A pallet truck's steering arm tilts between two upright plates on a swivelling foot; both are this part, so 600 are needed a year. From the tilt axis, a 16 mm pin that turns in the plate, the foot's top lies 59 mm below. A fixed 8 mm stop pin sits 32 mm straight below. A 6 mm gas spring pin sits 27 mm forward and 34 below, and an M8 x 1 proximity switch 12 mm back and 25 above. The spring's eye inside and the arm's lugs outside leave 13 mm for the plate. At the foot, the cover's opening runs from 28 mm behind the axis to 51 ahead. The plates are welded to the foot 7 mm apart, and outside each, 3 mm from its face, begin the 10 mm heads of two foot screws, 2 and 28 mm ahead of the axis. An operator may pull with 200 N, 500 mm above the axis, in any direction.

Sideways pull is the harder case. 200 N acting 559 mm above the foot gives 112 N m, half on each plate. Just above the weld a plate 68 mm long and 12 thick has 1,632 mm³, so the stress is 34 MPa. The weld itself has less, since a torch reaches only the plate's outer side and its ends. But the pivot pin ties the plates together: 100 N m at its height pulls one up and presses the other down, 19 mm apart, with 5.3 kN each. A fillet with a 3 mm throat would meet the screw heads, so it is left out for 10 mm at each. The 48 mm that remain on the outer side have 144 mm², which makes 37 MPa. Pulled against the stop, 100 N m over 32 mm puts 3.1 kN on the pin, which is 16 MPa of bearing pressure in each plate.

Mild steel S235 is therefore enough. At 12 mm the plate fills its room, keeps 0.5 mm to the moving lug and gives the pivot a long bearing.

The outline is laser-cut, 68 mm long at the foot and 95 high, with its upper front corner cut off. The pivot hole is reamed to 18 mm for a thin bush, since the pin turns there. The stop pin's hole is reamed 0.03 mm under size, so it holds by its press fit. The spring pin slides into 6.2 mm. Both plates have the tapped switch hole, so they can't be mixed up.

The part in CadQuery (millimetres):

```python
"""Tiller clevis, drawn where it stands in the truck: X runs forward, Z up from the floor, and the tilt axis lies at PIVOT (x, z). Y = 0 is the middle of the plate."""

import cadquery as cq

BRIDGE_TOP = 840
TILT_PIN = 8
SPRING_PIN = 6
PIN_PRESS = 0.03
FOOT_Z = BRIDGE_TOP + 103
FOOT_T = 8
FOOT_TOP = FOOT_Z + FOOT_T
PIVOT = (655, 1010)
TILT_STOP_R = 32
SPRING_LOW = (682, 976)
CLEVIS = [(632, FOOT_TOP), (700, FOOT_TOP), (696, 1000, 10), (660, 1046, 15), (632, 1046, 10)]
TILT_SWITCH = (643, 1035)
CLEVIS_T = 12


clevis = cq.Workplane("XZ").polyline([c[:2] for c in CLEVIS]).close().extrude(CLEVIS_T / 2, both=True)
for x, z, radius in (c for c in CLEVIS if len(c) > 2):
    clevis = clevis.edges("|Y").edges(cq.selectors.NearestToPointSelector((x, 0, z))).fillet(radius)

front = cq.Workplane("XZ", origin=(0, -CLEVIS_T / 2, 0))
for d, point in (
    (18, PIVOT),
    (SPRING_PIN + 0.2, SPRING_LOW),
    (TILT_PIN - PIN_PRESS, (PIVOT[0], PIVOT[1] - TILT_STOP_R)),
    (8, TILT_SWITCH),
):
    clevis = clevis.copyWorkplane(front).pushPoints([point]).hole(d)

result = clevis
```
